The end of a telescopic boom carries a hinged cabin hanger. Two equal side pieces join the boom to the hinge. Design that piece.

Datum is the boom's end on its axis; forward and up are positive.
- The boom is a 300 mm square box. The piece lies flat against the side of this box. Drawn in, the outer boom's mouth stands at −130.
- The hinge boss, 140 mm in diameter, is welded in at 120 forward and 130 down.
- A 40 mm end plate stands on the boom's end and rises to 330 up, where it holds the levelling cylinder.
- A 40 mm floor plate lies under the boom, from −110 to +10 and down to 190.

Each boss takes up to 180 kN, parallel to the boom's side. Outdoors, wet concrete. 20 a year.

The cylinder pulls on the end plate above, and the hinge pushes back below. The cheek closes that loop, so it runs in one piece from the hinge to the top of the end plate. I cut it by laser from 20 mm S355.

It starts at −110, which leaves 20 mm to the outer boom's mouth and 110 mm of overlap for welding on the boom's side. Its edges stand 15 mm above the end plate and 10 mm below the floor plate, as room for fillet welds.

Round the boss the outline has a radius of 105 mm. The 140.4 mm hole leaves 34.8 mm on each side: 180,000 / (2 x 34.8 x 20) = 129 N/mm². The upper corners are rounded to 30 mm. Paint follows welding.

The part in CadQuery (millimetres):

```python
"""Head cheek. y runs forward and z up; the datum, the boom's end on its axis, lies at y = 3380, z = 3530."""

import math
import cadquery as cq

SLIP = 0.4  # play of a boss or tube in the cut opening where it is welded
BOSS_D = 140
BOOM_Z = 3530
BOOM_INSIDE = 340
FLANGE_T = 15
HEEL_T = 20
BOOM_BOTTOM, BOOM_TOP = BOOM_Z - BOOM_INSIDE / 2 - FLANGE_T, BOOM_Z + BOOM_INSIDE / 2 + FLANGE_T
INNER_END = 3380
HEAD_START = 3270
HEAD_TOP = 3860
LEVEL_PIVOT = (3500, 3400)


def ear(centre, radius, before, after):
    """The corner of an outline that rounds off about centre, between the corners before and after it (counterclockwise)."""
    u, v = centre
    start = math.atan2(before[1] - v, before[0] - u) + math.acos(radius / math.dist(before, centre))
    end = math.atan2(after[1] - v, after[0] - u) - math.acos(radius / math.dist(after, centre))
    middle = (start + end) / 2
    reach = radius / math.cos((end - start) / 2)
    return u + reach * math.cos(middle), v + reach * math.sin(middle)


low, high = (HEAD_START, BOOM_BOTTOM - 15), (INNER_END + 60, HEAD_TOP + 15)
corners = [low, ear(LEVEL_PIVOT, 105, low, high), high, (INNER_END - 30, HEAD_TOP + 15), (HEAD_START, BOOM_TOP)]
upper_corners = cq.selectors.BoxSelector(
    (-1, HEAD_START - 1, BOOM_TOP - 1), (HEEL_T + 1, INNER_END + 61, HEAD_TOP + 16)
)

piece = (
    cq.Workplane("YZ")
    .polyline(corners)
    .close()
    .extrude(HEEL_T)
    .edges("|X and >Y")
    .fillet(105)
    .edges("|X")
    .edges(upper_corners)
    .fillet(30)
)
bore = cq.Workplane("YZ").moveTo(*LEVEL_PIVOT).circle((BOSS_D + SLIP) / 2).extrude(HEEL_T)

result = piece.cut(bore)
```
